- Carries one end of a heavy lid's hinge and the pin that stops the lid at 72°. One block stands at each rear corner of the chamber's body.
- Datum: the body's top face, directly under the hinge axis; y points to the rear.
- Hinge axis: 10.5 mm up. A flanged bush, 12 mm outside, is pressed in for it.
- Stop pin: 8 mm, parallel to the hinge, at y 9.2 and 29.2 mm up. It sticks out of the block by 12 mm towards the lid, which bears on it about 7 mm from the block.
- Body: two M6 threads at y -50 and -30. The top face ends in a 45° bevel that crosses the block's middle at y -16.
- Room: the lid's notch begins at y -62; ahead of y -25 the lid's cover passes 21 mm above the body.
- Worst load: someone pulls the open lid against its stop, which puts 35 N m on each block, or 2.3 kN on its stop pin.
- Indoors, clean room; 300 a year.

Both pins have to keep their distance under 2.3 kN, so one solid block holds them: 6061-T6, 18 mm wide, milled to its outline with both holes reamed in the same set-up. The outline is the same from either side, and one part serves left and right.

The stop pin sits in a horn 16 mm thick, with 4 mm of metal on each side of the pin. The weakest section is at the hinge hole, where strips of about 4.5 mm remain above and below. In the block's plane they see (35 N m / 16 mm + 2.3 kN / 2) / 81 mm² = 41 MPa. The lid bears on the pin 16 mm from the block's middle, which also bends the strips sideways: 2.3 kN × 16 mm / 486 mm³ = 76 MPa. Together that is 117 MPa, and 6061-T6 yields at about 275 MPa.

Forward of the horn the block is 20.5 mm high, 0.5 mm under the cover. The screws' seats lie 14 mm up, so the 6 mm heads disappear below the top.

The foot runs forward to y -57, 5 mm short of the lid's notch, and takes both M6 screws. The block tips about the bevel, 34 mm behind the front screw, which then sees about 0.9 kN. An M6 holds that easily.

The part in OpenSCAD (millimetres):

```openscad
// Hinge block.

$fn = 96;

PRESS = 0.02;  // holes for dowel pins are reamed so much under size
CLEAR_M6 = 6.6;
COUNTERBORE_M6 = 11;
LID_T = 21;
HINGE_Y = 182;
HINGE_W = 18;
NOTCH_Y = 120;
HINGE_SCREW_Y = [132, 152];
LID_SWING = 72;
STOP_REACH = 15;
STOP_PIN_D = 8;
HINGE_PIN_D = 10;
HINGE_SEAT_Z = 14;
eps = 0.01;

// y and z from the hinge
stop_pin_z0 = (LID_T + STOP_PIN_D) / 2;
STOP_PIN_AT = [
    -STOP_REACH * cos(LID_SWING) + stop_pin_z0 * sin(LID_SWING),
    STOP_REACH * sin(LID_SWING) + stop_pin_z0 * cos(LID_SWING)
];

nose = NOTCH_Y + 5 - HINGE_Y;
axis_z = LID_T / 2;
top = LID_T - 0.5;
y = STOP_PIN_AT[0];
z = STOP_PIN_AT[1] + axis_z;

wall = 8;      // from the stop pin's axis to the faces around it
top_r = 7.5;
inner_r = 4.5;

module bore(d, z0, z1) {
    translate([0, 0, z0]) cylinder(d = d, h = z1 - z0);
}

// Side view: y to the right, z up
module outline() {
    translate([nose, 0]) square([y - nose, top]);

    // Upright that holds the stop pin
    hull() {
        translate([y, wall]) circle(r = wall);
        for (side = [-1, 1])
            translate([y + side * (wall - top_r), z + wall - top_r]) circle(r = top_r);
    }

    // Fillet between the upright and the top face
    translate([y - wall - inner_r, top])
        difference() {
            translate([0, -eps]) square([inner_r + eps, inner_r + eps]);
            translate([0, inner_r]) circle(r = inner_r);
        }
}

module block() {
    difference() {
        rotate([90, 0, 90])
            linear_extrude(HINGE_W, center = true)
                difference() {
                    outline();
                    translate([0, axis_z]) circle(d = HINGE_PIN_D + 2);
                    translate([y, z]) circle(d = STOP_PIN_D - PRESS);
                }

        for (screw_y = HINGE_SCREW_Y)
            translate([0, screw_y - HINGE_Y, 0]) {
                bore(CLEAR_M6, -eps, LID_T);
                bore(COUNTERBORE_M6, HINGE_SEAT_Z, LID_T + eps);
            }
    }
}

block();
```
